Three equal cranks swing this frame in a 10 mm circle at up to 500 rpm; it carries a shaker's table.

Datum: z = 0 at the crank bearings' lower faces.

- Bearings 28 mm outside, 8 mm wide, at (0, -55) and (±110, 60). The first locates the frame. The others need 0.2 mm of cushioned float a side.
- Each crank's 15 mm end washer and screw go in from above.
- Table: underside at z = 41, M5 screws at (±110, ±110).
- There the supports pass fixed 34 mm bores between z = 15 and 30.
- Rotating parts reach up to z = -5.
- Load: 11 kg, pulling sideways with 150 N.
- An earth lug and a wire clip, M4 each, on the left side.
- Moving mass should be low.
- 1,000 a year.

Moving mass has to be balanced, so the frame is aluminium. Tall posts, thick bosses and thin bars in one piece suit a sand casting at 1,000 a year, with 2° of draft and 3 mm fillets.

A 9 mm web joins the three bearing places and the posts with bars 20 mm wide, and 30 mm across the driven crank. The posts are 18 mm at the root: in a 34 mm bore with 5 mm of swing each way they keep 3 mm. A quarter of 150 N, 34 mm up, bends each with 1,275 / 573 = 2 MPa.

Bearings enter from below against a shoulder with a 24 mm opening for the washer, and a ring groove holds them. The driven seat is a press fit. The idler seats are 28.4 mm with two O-ring grooves each. All three are machined in one setting from pads 1.5 mm proud of the web. Four 6.6 mm holes take the fixture's clamps.

The part in build123d (millimetres):

```python
"""Drive frame. z = 0 is the pads' finished face, 3.5 mm below the crank bearings' lower faces; FRAME_Z, CRANK_Z and TABLE_Z are heights above the bench."""

from build123d import *

MAX = (Align.CENTER, Align.CENTER, Align.MAX)
CLEAR = {3: 3.4, 4: 4.5, 5: 5.5, 6: 6.6}  # screw holes, ISO 273 medium
PITCH = {3: 0.5, 4: 0.7, 5: 0.8}


def corners(x, y):
    return [(-x, -y), (x, -y), (x, y), (-x, y)]


FRAME_EARTH_Y = 25
CLIP_Y = -12
SHAFTS = [(0, -55), (110, 60), (-110, 60)]  # driven, then the idlers
SEAT = 28
RACE_W = 8
GROOVE_D = 29.4
GROOVE_W = 1.3
SHOULDER_D = 24
PRESS_SEAT = SEAT - 0.02  # 28 P7: the driven bearing's outer ring is pressed in
CUSHION_SEAT = 28.4
CUSHION_D = 30.4
CUSHION_W = 2
CUSHION_ZS = (2.2, 5.8)
DRAFT = 2
CAST_R = 3
SOLE = 1.5
FRAME_Z = 91
CRANK_Z = 94.5
TAP_DEPTH = 11
FRAME_T, FRAME_BAR, CROSS_BAR, BOSS_D, BOSS_H, POST_D, POST_XY = 10.5, 20, 30, 41, 14, 18, 110
POSTS = corners(POST_XY, POST_XY)
FRAME_CLAMPS = [(side * x, y) for x, y in ((40, SHAFTS[0][1]), (POST_XY, -30)) for side in (-1, 1)]
TABLE_T = 2.5
TABLE_Z = 138
POST_H = TABLE_Z - TABLE_T - FRAME_Z


def tapped(d, depth):
    Hole(d / 2, depth)
    Hole((d - PITCH[d]) / 2, depth + 0.6 * d)


def casting(plan, web, pads, bosses, stock):
    """A drafted web with pads below and filleted bosses (diameter, places, height) above; z = 0 is the pads' finished face."""
    with BuildPart() as part:
        extrude(Pos(Z=SOLE) * plan, web - SOLE)
        draft(part.faces().filter_by(lambda f: abs(f.normal_at().Z) < 0.1), Plane.XY.offset(SOLE), DRAFT)
        for d, places, height in bosses:
            with BuildSketch(Plane.XY.offset(web)), Locations(places):
                Circle(d / 2)
            extrude(amount=height - web, taper=DRAFT)
        fillet([e for f in part.faces() if f.center().Z > web + 1 for e in f.edges() if abs(e.center().Z - web) < 0.01], CAST_R)
        with BuildSketch(Plane.XY.offset(SOLE)), Locations(pads[1]):
            Circle(pads[0] / 2)
        extrude(amount=-SOLE - stock, taper=45)
    return part.part


def frame_casting(stock=0):
    """Ring frame with three bearing bosses and four table posts."""
    with BuildSketch() as plan:
        with GridLocations(2 * POST_XY, 0, 2, 1):
            Rectangle(FRAME_BAR, 2 * POST_XY)
        for at, bar in ((SHAFTS[0], CROSS_BAR), ((0, POST_XY), FRAME_BAR)):
            with Locations(at):
                Rectangle(2 * POST_XY, bar)
        for places, d in ((SHAFTS, BOSS_D), (POSTS, POST_D)):
            with Locations(places):
                Circle(d / 2 + CAST_R + 1.5)
        fillet([v for e in plan.edges().filter_by(GeomType.LINE) for v in e.vertices()], 6)
    bosses = [(BOSS_D, SHAFTS, BOSS_H + stock), (POST_D, POSTS, POST_H + stock)]
    return casting(plan.sketch, FRAME_T, (BOSS_D, SHAFTS), bosses, stock)


with BuildPart() as part:
    add(frame_casting())
    with Locations(SHAFTS):
        Hole(SHOULDER_D / 2)
        Hole(PRESS_SEAT / 2, CRANK_Z + RACE_W - FRAME_Z)
        with Locations((0, 0, CRANK_Z - FRAME_Z)):
            Cylinder(GROOVE_D / 2, GROOVE_W, align=MAX, mode=Mode.SUBTRACT)
    with Locations(SHAFTS[1:]):
        Hole(CUSHION_SEAT / 2, CRANK_Z + RACE_W - FRAME_Z)
        with Locations([(0, 0, CRANK_Z - FRAME_Z + z) for z in CUSHION_ZS]):
            Cylinder(CUSHION_D / 2, CUSHION_W, mode=Mode.SUBTRACT)
    with Locations(FRAME_CLAMPS):
        Hole(CLEAR[6] / 2)
    with Locations((-POST_XY, FRAME_EARTH_Y), (-POST_XY, CLIP_Y)):
        Hole(2)
    with Locations((0, 0, POST_H)), Locations(POSTS):
        tapped(5, TAP_DEPTH)

result = part.part
```
